This carriage joins a tow pin to the crank that lowers it. A spring pushes the pin up with 38 N net. Yearly quantity: 500.

Datum: pin axis and the carriage's underside, lowered; the base is 2 mm below.
- Pin: 30 mm, foot 7 mm up, four M3 threads on a 23.5 mm circle. A 16 mm spring passes up into it.
- Roller: 16 mm, 11 wide, centred at x = -42, on a 27 mm throw about a shaft 58 mm up. The crank's face is at x = -48. Peak push about 50 N, near the bottom.
- With power off, the crank must stay at the bottom.
- Two 12 mm bushes at (-16, ±30); buffers above them stop the carriage's top at 60 mm, after 50 mm of travel, with about 2 kN.
- A sensor at x = 36.5, 55 mm up, must see steel 1 mm away when raised.
- A service screw M5 comes from below at (-22, 0).

The plate is 10 mm thick, so its top meets the buffers after 50 mm. One edge carries a rail for the roller, 10 mm wide, whose top is 25 mm above the underside.

On a flat rail the spring would push the crank off its bottom point. The rail therefore has a hollow of 22 mm radius, 2 mm deep. With the 8 mm roller radius its effective radius is 14 mm, less than the 27 mm throw, so the crank must press the pin down before it can leave.

C45 allows the rail to be induction hardened and ground, while the rest stays tough. The part is milled from flat bar, with the pin's 3 mm deep seat and both bush holes in one set-up, which keeps them parallel.

A recess 3.2 mm deep underneath hides the M3 heads from the base. The plate narrows to a 20 mm tail, whose M5 thread takes a hexagon screw as the sensor's target. A threaded hole serves the service screw.

The model, in build123d:

```python
"""Slider. The pin's foot plate, with the hardened rail that the roller runs on."""

import math
from build123d import *

CORE = {3: 2.5, 4: 3.3, 5: 4.2, 6: 5}
CLEAR = {3: 3.4, 4: 4.5, 5: 5.5, 6: 6.6}
TAP_RUN = 2.5  # a blind hole is drilled this much deeper than it is tapped
DRILL_POINT = 118
EDGE = 0.4  # broken edges
BOX_L = 160
STROKE = 50
PIN_D = 30
PIN_BORE = 17
PIN_SCREW_PCD = 23.5
BRIDGE_Z = 79
BRIDGE_T = 12
BRIDGE_UNDER = BRIDGE_Z - BRIDGE_T / 2
BUFFER_T = 6
BUFFER_Z = BRIDGE_UNDER - BUFFER_T
OVERRUN = 4
RODS = [(-16, -30), (-16, 30)]
MOTOR_Z = 75
SHAFT_OFFSET = 10
SHAFT_L = 32
SHAFT_Z = MOTOR_Z - SHAFT_OFFSET
THROW = (STROKE + OVERRUN) / 2
ROLLER_D = 16
CRANK_X = -BOX_L / 2 + SHAFT_L
SLIDER_T, SLIDER_W, SLIDER_CORNER = 10, 80, 4
SLIDER_Z = BUFFER_Z - STROKE - SLIDER_T
SLIDER_BACK, SLIDER_KNEE, SLIDER_TAIL, TAIL_W = CRANK_X + 1, -6, 32, 20
RAIL_W, RAIL_ROOT = 10, 1
DETENT_R, DETENT_DEPTH = 22, 2  # a hollow in the rail: within 15 degrees of the bottom the spring pulls the crank into it, and holds it with 0.24 N m
RAIL_H = SHAFT_Z - THROW - ROLLER_D / 2 + DETENT_DEPTH - SLIDER_Z
HEAD_RECESS_D, HEAD_RECESS_DEPTH = 31, 3.2
HOLD_DOWN = (-22, 0)  # a service screw M5 through the base holds the slider down against the spring while the unit is built or opened
SEAT_DEPTH = 3
TARGET_TAP = 9.5
SLIDER_BUSH_D = 12
UP = (Align.CENTER, Align.CENTER, Align.MIN)


def polar(radius, angle):
    return radius * math.cos(math.radians(angle)), radius * math.sin(math.radians(angle))


def corners(circle):
    """Four places on a bolt circle, at 45 degrees to the axes."""
    return [polar(circle / 2, 45 + 90 * k) for k in range(4)]


def point_length(d):
    return d / 2 / math.tan(math.radians(DRILL_POINT / 2))


SLIDER_OUTLINE = [(SLIDER_BACK, -SLIDER_W / 2), (SLIDER_KNEE, -SLIDER_W / 2), (SLIDER_TAIL, -TAIL_W / 2),
                  (SLIDER_TAIL, TAIL_W / 2), (SLIDER_KNEE, SLIDER_W / 2), (SLIDER_BACK, SLIDER_W / 2)]
SLIDER_EDGE_TAPS = [((SLIDER_TAIL, 0, SLIDER_T / 2), (1, 0, 0))]


def facing(at, way):
    """A place whose z axis points along way."""
    return Location(Plane(at, z_dir=way))


def turned(profile):
    """A round body from its half section, as (diameter, z)."""
    with BuildPart() as body:
        with BuildSketch(Plane.XZ):
            Polygon(*[(d / 2, z) for d, z in profile], align=None)
        revolve(axis=Axis.Z)
    return body.part


def tapped_hole(size, depth, run=TAP_RUN):
    core, drilled = CORE[size], depth + run
    return turned([(0, 0), (size, 0), (size, -depth), (core, -depth), (core, -drilled), (0, -drilled - point_length(core))])


def cut_at(mouths, hole):
    with Locations(*[facing(*mouth) for mouth in mouths]):
        add(hole, mode=Mode.SUBTRACT)


def drill_through(places, d):
    with Locations(*places):
        Hole(d / 2)


def rims(part, d):
    """The round edges of that diameter."""
    return part.edges().filter_by(GeomType.CIRCLE).filter_by(lambda edge: abs(edge.radius - d / 2) < 1e-3)


rail_x = SLIDER_BACK + RAIL_W
with BuildPart() as slider:
    with BuildSketch() as plan:
        Polygon(*SLIDER_OUTLINE, align=None)
        fillet(plan.vertices(), SLIDER_CORNER)
    extrude(amount=RAIL_H)
    with BuildSketch(Plane.XZ) as step:
        with Locations((rail_x, SLIDER_T)):
            Rectangle(BOX_L, RAIL_H, align=(Align.MIN, Align.MIN))
        fillet(step.vertices().sort_by_distance((rail_x, SLIDER_T))[0], RAIL_ROOT)
    extrude(amount=SLIDER_W, both=True, mode=Mode.SUBTRACT)
    with BuildSketch(Plane.YZ):
        with Locations((0, RAIL_H - DETENT_DEPTH + DETENT_R)):
            Circle(DETENT_R)
    extrude(amount=SLIDER_BACK, mode=Mode.SUBTRACT)
    with Locations((0, 0, SLIDER_T)):
        CounterBoreHole(PIN_BORE / 2, PIN_D / 2, SEAT_DEPTH)
    Cylinder(HEAD_RECESS_D / 2, HEAD_RECESS_DEPTH, align=UP, mode=Mode.SUBTRACT)
    drill_through([HOLD_DOWN], 5)
    drill_through(RODS, SLIDER_BUSH_D)
    chamfer(rims(slider, PIN_D).sort_by(Axis.Z)[-1:] + rims(slider, SLIDER_BUSH_D).group_by(Axis.Z)[-1], EDGE)
    drill_through(corners(PIN_SCREW_PCD), CLEAR[3])
    cut_at(SLIDER_EDGE_TAPS, tapped_hole(5, TARGET_TAP))

result = slider.part
```
